- Encloses the motor, brake and encoder beside an actuator's frame.
- Datum: the actuator's rod axis at the rear case's front face; z runs forward.
- The frame's flat side is at y = 22.5. The rear case is 45 mm wide and reaches y = 72.5; stay within that outline.
- The motor is 35 mm square, centred at y = 46, and moves ±0.75 mm in y for belt tension. The stack ends at z = 58.1.
- Its connector reaches y = 70 between x = -9.2 and 3.2.
- The encoder's board moves with the motor. It is 31 mm wide, centred on x = 0, with 4 mm corner radii, and reaches y = 68.75 at the end of that travel.
- M2.5 screws come through the rear case at (±18, 68).
- A 2 mm end plate closes the front at z = 60 to 62, with screws on the same centres.
- Up to about 10 W of heat inside; knocks from hands and tools.
- Make 1,200 per year.

The motor stack needs the same room along its whole length, so a closed tube extruded in 6063-T6 suits it. It is sawn to 60 mm, faced and tapped, and the 1,200 yearly pieces share one die. Aluminium also spreads the heat.

The wall is 1.7 mm, leaving 3.3 mm on each side of the motor. Across the top, the inside reaches y = 70.8, just above the connector. Solid corners, 7.3 mm square, run the full length there. Their inner edges are rounded to 2.8 mm, which clears the encoder's board by just under 0.5 mm; left square, they would hit it. Each takes an M2.5 thread, 7 mm deep, at both ends, so the rear case and end plate use the same two corners without added bosses.

Ten flutes on each side are 0.4 mm deep. They come from the die at no extra operation and leave 1.3 mm of wall. The cover is anodised.

CAD program (CadQuery, mm):

```python
"""Motor cover."""

import math
import cadquery as cq

CORE = {2: 1.6, 2.5: 2.05, 3: 2.5, 4: 3.3, 5: 4.2, 6: 5.0}  # tap drills, ISO coarse threads
PITCH = {2: 0.4, 2.5: 0.45, 3: 0.5, 4: 0.7, 5: 0.8, 6: 1.0}
POINT = 140  # drill point
BODY_W = 45
BODY_H = 95
HALF = BODY_W / 2
TOP_Y = BODY_H - HALF
FRAME_L = 62
BODY_R = 1
COVER_WALL, COVER_R = 1.7, 1.5
END_PLATE_T = 2
COVER_L = FRAME_L - END_PLATE_T
COVER_THREAD, COVER_THREAD_DEPTH, PORT_BOSS = 2.5, 7, 7.3
COVER_SCREWS = [(x, TOP_Y - 4.5) for x in (18, -18)]
FLUTES, FLUTE_Y, FLUTE_PITCH, FLUTE_W, FLUTE_DEPTH = 10, 25, 2.2, 0.9, 0.4


def bored(points):
    """A hole from (diameter, depth) points, sunk from the origin along -z."""
    corners = [(0, 0), *[(d / 2, -z) for d, z in points]]
    return cq.Workplane("XZ").polyline(corners).close().revolve(360, (0, 0), (0, 1))


def point_length(d):
    return d / 2 / math.tan(math.radians(POINT / 2))


def drilled_depth(d, depth):
    return depth + 2 * PITCH[d]


def tapped(d, depth):
    deep = drilled_depth(d, depth)
    return [(d, 0), (d, depth), (CORE[d], depth), (CORE[d], deep), (0, deep + point_length(CORE[d]))]


def both_sides(right):
    """A closed outline from its right half, which runs toward +y."""
    return [*right, *[(-x, y) for x, y in reversed(right)]]


FLUTED = [(HALF - deep, FLUTE_Y + k * FLUTE_PITCH + side * FLUTE_W / 2) for k in range(FLUTES) for deep, side in ((0, -1), (FLUTE_DEPTH, 0), (0, 1))]
COVER_OUTLINE = both_sides([(HALF, HALF), *FLUTED, (HALF, TOP_Y)])
COVER_ROOM = both_sides([(HALF - COVER_WALL, HALF + COVER_WALL), (HALF - COVER_WALL, TOP_Y - PORT_BOSS),
                         (HALF - PORT_BOSS, TOP_Y - PORT_BOSS), (HALF - PORT_BOSS, TOP_Y - COVER_WALL)])

room = (
    cq.Workplane("XY")
    .polyline(COVER_ROOM).close().extrude(COVER_L)
    .edges("|Z").edges("not (<X or >X or >Y)").fillet(PORT_BOSS - 4.5)
    .edges("|Z").edges("<X or >X or >Y").fillet(BODY_R)
)

cover = (
    cq.Workplane("XY")
    .polyline(COVER_OUTLINE).close().extrude(COVER_L)
    .edges("|Z").edges("<Y or >Y").fillet(COVER_R)
    .cut(room)
)

# screw holes from both ends
screw_hole = bored(tapped(COVER_THREAD, COVER_THREAD_DEPTH))
for x, y in COVER_SCREWS:
    cover = cover.cut(screw_hole.translate((x, y, COVER_L)))
    cover = cover.cut(screw_hole.rotate((0, 0, 0), (1, 0, 0), 180).translate((x, y, 0)))

result = cover
```
